An 18 kg battery slides sideways into a robot's base on two 6 mm rails, blind at the far end. A clamp then presses it home from the near end. You're designing what stops it and holds it down at the far end.

Datum: the tray's top face and the battery's end face. The battery has a foot along that end, 22 mm long, whose top is 36 mm above the tray. The foot's top outer edge has a 3 mm chamfer. The tray has M6 nuts 19 mm beyond the end face, 35 mm either side of the centreline. On the centreline a fuse holder's ear, 26 mm wide, begins 19.3 mm beyond the face.

If the robot is laid over, half the battery's weight, 88 N, pulls at the foot. The battery mustn't jam going in. One per robot, 300 a year.

It has to be a stop, a hold-down and a lead-in. A strip bent twice does all three, so I laser-cut and bend it from 3 mm mild steel, 100 mm wide, and zinc plate it.

The upright stands against the battery's end face. The lip reaches 18 mm over the 22 mm foot. Its underside is 36.5 mm high at the upright and flares to 40.5 mm at the tip. So the foot enters with 4.5 mm to spare and ends with about 1.1 mm of play, and only the rails rub on the way in. The foot's chamfer clears the 3 mm radius inside the bend.

With 88 N at the tip, the bend sees 88 × 18 = 1,580 Nmm, or about 11 MPa in a section of 100 × 3 mm. At the screws the lever is 37 mm: 88 × 37 = 3,260 Nmm in the 52.8 mm of width that the notch and the holes leave, or about 41 MPa. Mild steel yields at about 235 MPa.

The level foot runs 29 mm outward to take the two screws in 6.6 mm holes. A notch 34 mm wide and 12 deep in its edge clears the fuse holder's ear by 2.3 mm.

The model, in CadQuery:

```python
"""Battery hook. Its flared lip takes the battery's far foot with play, so that only the rails rub."""

import math

import cadquery as cq


def grid(xs, ys):
    return [(x, y) for x in xs for y in ys]


STEEL = 3
CLEAR = {2: 2.4, 3: 3.4, 4: 4.5, 5: 5.5, 6: 6.6, 8: 9}  # ISO 273 medium
BATTERY_FOOT = (22, 30)
PAN_Z = 165
PAN_T = 3
RAIL = (400, 30, 6)
PAN_TOP = PAN_Z + PAN_T
LIP_Z, LIP_L, LIP_FLARE = PAN_TOP + RAIL[2] + BATTERY_FOOT[1] + 0.5, 18, 4  # hook and clamp reach over the battery's feet
HOOK_W, HOOK_SCREWS, HOOK_NOTCH = 100, grid((19,), (-35, 35)), (12, 34)  # the notch clears an ear of the fuse holder


h, foot = LIP_Z - PAN_TOP, HOOK_SCREWS[0][0] + 10
flare = math.atan2(LIP_FLARE, LIP_L)
lip_top = h + STEEL * math.cos(flare) / (1 + math.sin(flare))  # the outer corner of the lip's bend


def bend(x, z):
    """Selects the edge across the strip at a corner of its section."""
    return cq.selectors.NearestToPointSelector((x, 0, z))


hook = (
    cq.Workplane("XZ")
    .polyline([
        (-LIP_L, h + LIP_FLARE),
        (0, h),
        (0, 0),
        (foot, 0),
        (foot, STEEL),
        (STEEL, STEEL),
        (STEEL, lip_top),
        (-LIP_L + STEEL * math.sin(flare), h + LIP_FLARE + STEEL * math.cos(flare)),
    ])
    .close()
    .extrude(HOOK_W / 2, both=True)
    .edges(bend(0, h)).fillet(STEEL)
    .edges(bend(STEEL, lip_top)).fillet(2 * STEEL)
    .edges(bend(STEEL, STEEL)).fillet(STEEL)
    .edges(bend(0, 0)).fillet(2 * STEEL)
)

notch = (
    cq.Workplane("XY")
    .center(foot, 0)
    .rect(2 * HOOK_NOTCH[0], HOOK_NOTCH[1])
    .extrude(STEEL)
    .edges("|Z").fillet(3)
)
screws = cq.Workplane("XY").pushPoints(HOOK_SCREWS).circle(CLEAR[6] / 2).extrude(STEEL)

result = hook.cut(notch).cut(screws)
```
